- A free-turning wheel near the hose end of a pool cleaner. It meets the pool wall before the cleaner's other rigid parts and rolls the cleaner along it.
- Datum: the wheel's axis and middle plane.
- Journal: 41.8 mm diameter.
- Neighbours on the axis: a nut's face 4.5 mm to one side and a stop's flange 4.3 mm to the other.
- The shipping carton limits it to 225 mm radius.
- People lift the flooded cleaner by its edge: 25 N, outward or along the axis.
- It sits high on the cleaner, so it should add no weight in water.
- Vinyl wall, so no sharp edge; chlorine and sun.
- 20,000 a year.

Polypropylene is lighter than water, so the wheel helps to hold up the end it sits on. UV-stabilised, it is injection moulded in a flat two-plate mould.

It is an octagon, 312 mm over its rounded corners and 8 mm thick, which fits between nut and stop with 0.5 and 0.3 mm to spare. The hub's 42.4 mm bore gives 0.3 mm of radial play. The outer edge is rounded to 3.5 mm for the liner.

A full plate would push a lot of water, so the wheel is open, with sixteen spokes 4.4 mm wide and 7.8 mm high. The hard case is 25 N along the axis at the rim. At the hub that is 25 x 130.5 = 3,260 N mm, about 75 MPa in one spoke, more than polypropylene stands. The rim, with its 2.4 mm inner web, and a ring at 80 mm radius tie the spokes together. At least three must share the load, which has to be tested.

CAD program (CadQuery, mm):

```python
"""Deflector."""

from math import cos, radians, tan
import cadquery as cq

DRAFT = 0.6
RUN_GAP = 0.3
LEAD_IN = 0.5
JOURNAL_D = 41.8  # nut and deflector turn on it, and its shoulder carries the cuff stop
DEFLECTOR_R = 156
DEFLECTOR_T = 8
DEFLECTOR_SIDES, DEFLECTOR_CORNER, RIM_W, RIM_WEB_W, RIM_WEB_T = 8, 40, 4, 10, 2.4
SPOKE_W, SPOKE_H, BRACE_R = 4.4, 7.8, 80
HUB_R, HUB_BORE_R = 25.5, JOURNAL_D / 2 + RUN_GAP


def slope(depth, draft=DRAFT):
    return depth * tan(radians(draft))


def turned(profile):
    """A body of revolution about z, from (radius, height) corners."""
    return cq.Workplane("XZ").polyline(profile).close().revolve(360, (0, 0, 0), (0, 1, 0))


def outline(inset=0, z=0):
    """The wheel's rounded octagon at height z, drawn in by inset."""
    return (
        cq.Workplane("XY", origin=(0, 0, z))
        .polygon(DEFLECTOR_SIDES, 2 * (DEFLECTOR_R - DEFLECTOR_CORNER))
        .offset2D(DEFLECTOR_CORNER - inset, "arc")
    )


def make_deflector():
    """A buoyant octagonal wheel; z = 0 is its middle plane."""
    half, bore = DEFLECTOR_T / 2, HUB_BORE_R
    opening = outline(RIM_W).extrude(half, taper=-2)
    deflector = (
        outline(z=-half)
        .extrude(DEFLECTOR_T)
        .faces("|Z")
        .edges()
        .fillet(half - 0.5)
        .cut(opening)
        .cut(opening.mirror("XY"))
    )
    web = (
        outline(RIM_W / 2, -RIM_WEB_T / 2)
        .extrude(RIM_WEB_T)
        .cut(outline(RIM_W + RIM_WEB_W, -half).extrude(DEFLECTOR_T))
    )
    deflector = deflector.union(web)
    # Spokes run to the corners and the middles of the sides, and a ring braces them
    side = (DEFLECTOR_R - DEFLECTOR_CORNER) * cos(radians(180 / DEFLECTOR_SIDES)) + DEFLECTOR_CORNER
    for reach, turn in ((DEFLECTOR_R, 0), (side, 180 / DEFLECTOR_SIDES)):
        spokes = (
            cq.Workplane("XY")
            .polarArray(HUB_R - 1, turn, 360, DEFLECTOR_SIDES)
            .rect(reach - HUB_R - RIM_W + 1.8, SPOKE_W, centered=(False, True))
            .extrude(SPOKE_H / 2, taper=2)
        )
        deflector = deflector.union(spokes).union(spokes.mirror("XY"))
    ring = [(BRACE_R + way * (RIM_W / 2 - slope(abs(z), 2)), way * z) for way in (1, -1) for z in (-SPOKE_H / 2, 0, SPOKE_H / 2)]
    hub = [(bore, -half), (HUB_R - 0.1, -half), (HUB_R, 0), (HUB_R - 0.1, half), (bore + LEAD_IN, half), (bore + slope(DEFLECTOR_T), half - LEAD_IN)]
    return deflector.union(turned(ring)).union(turned(hub))


result = make_deflector()
```
